- Gives two fixed capacitive probes a surface each to read, so that a moving platform's height and sideways place are known.
- Datum: platform underside, z up, at the centre of a pocket 12.4 mm (x) × 9.04 mm (y), 1 mm deep, with 1.6 mm corners.
- M2 threads in the platform at (±2.3, -11.2), for cap screws.
- Side probe: 8 × 8 mm face at y 5, from z -8.8 to -0.8.
- Lower probe: 8 × 8 mm face at z -9.5, from y -3 to 5.
- Both gaps: 0.5 mm at rest. The platform moves up to 0.35 mm.
- Room: x ±6.2. From y -14.5 to -6.5 the floor is at z -5, and screw heads must clear it too.
- The target must be at earth potential. The platform is anodised all over.
- 600 a year, in clean dry air.

Both readings come from one block, so their faces stay square to each other. It is milled from 7075 and left bare for electrical contact. That alone does not earth it, because the platform's anodising insulates. The platform's designer is therefore asked to plug two places while it is anodised: both M2 threads, over their full depth, so that the screws join target and platform, and the 6 mm counterbore of one M3 screw that holds the platform to a bare aluminium lever, so that its head joins platform and lever. The lever is screwed to the earthed base, which is anodised too, so the base's designer is asked to plug the M3 threads of the two screws that hold that lever. The two sensed faces are open and are lapped.

The block is 9 mm square and reaches 9 mm down, with its side face at y 4.5; this gives both gaps of 0.5 mm. It overlaps the side probe all round. The lower probe reaches 0.5 mm past the block's edge, which calibration has to take in.

A 9 × 9 mm tongue, 0.8 mm high, fits the pocket with 0.04 mm of play along y, the direction of the side reading. It stops short of the pocket's bottom, so the block seats on its foot.

The foot is 2.5 mm thick and carries two 2.4 mm holes beside the block, out of the probes' way. With 2 mm screw heads it comes to z -4.5, 0.5 mm above the floor.

CAD program (FreeCAD, mm):

```python
"""Sensor target."""

import FreeCAD as App
import Part
from FreeCAD import Vector

CLEAR = {2: 2.4, 3: 3.4, 6: 6.6}
HEIGHT, PLATFORM_T = 30, 6
PLATFORM_Z = HEIGHT - PLATFORM_T
PROBE_T = 3
PROBE_GAP = 0.5
BAY_Z = 11.5
TARGET_W, TARGET_FOOT_L, TARGET_FOOT_T, TONGUE = 9, 9, 2.5, 0.8
TARGET_H = PLATFORM_Z - BAY_Z - PROBE_T - PROBE_GAP
TARGET_SCREWS = [(x, -11.2) for x in (-2.3, 2.3)]  # M2, in threads free of anodising: they earth the target

body = Part.makeBox(TARGET_W, TARGET_W, TARGET_H + TONGUE,
                    Vector(-TARGET_W / 2, -TARGET_W / 2, -TARGET_H))
foot = Part.makeBox(TARGET_W, TARGET_W / 2 + TARGET_FOOT_L, TARGET_FOOT_T,
                    Vector(-TARGET_W / 2, -TARGET_W / 2 - TARGET_FOOT_L, -TARGET_FOOT_T))
target = body.fuse(foot).removeSplitter()

for x, y in TARGET_SCREWS:
    hole = Part.makeCylinder(CLEAR[2] / 2, TARGET_FOOT_T + 2, Vector(x, y, -TARGET_FOOT_T - 1))
    target = target.cut(hole)

result = target
Part.show(result)
```
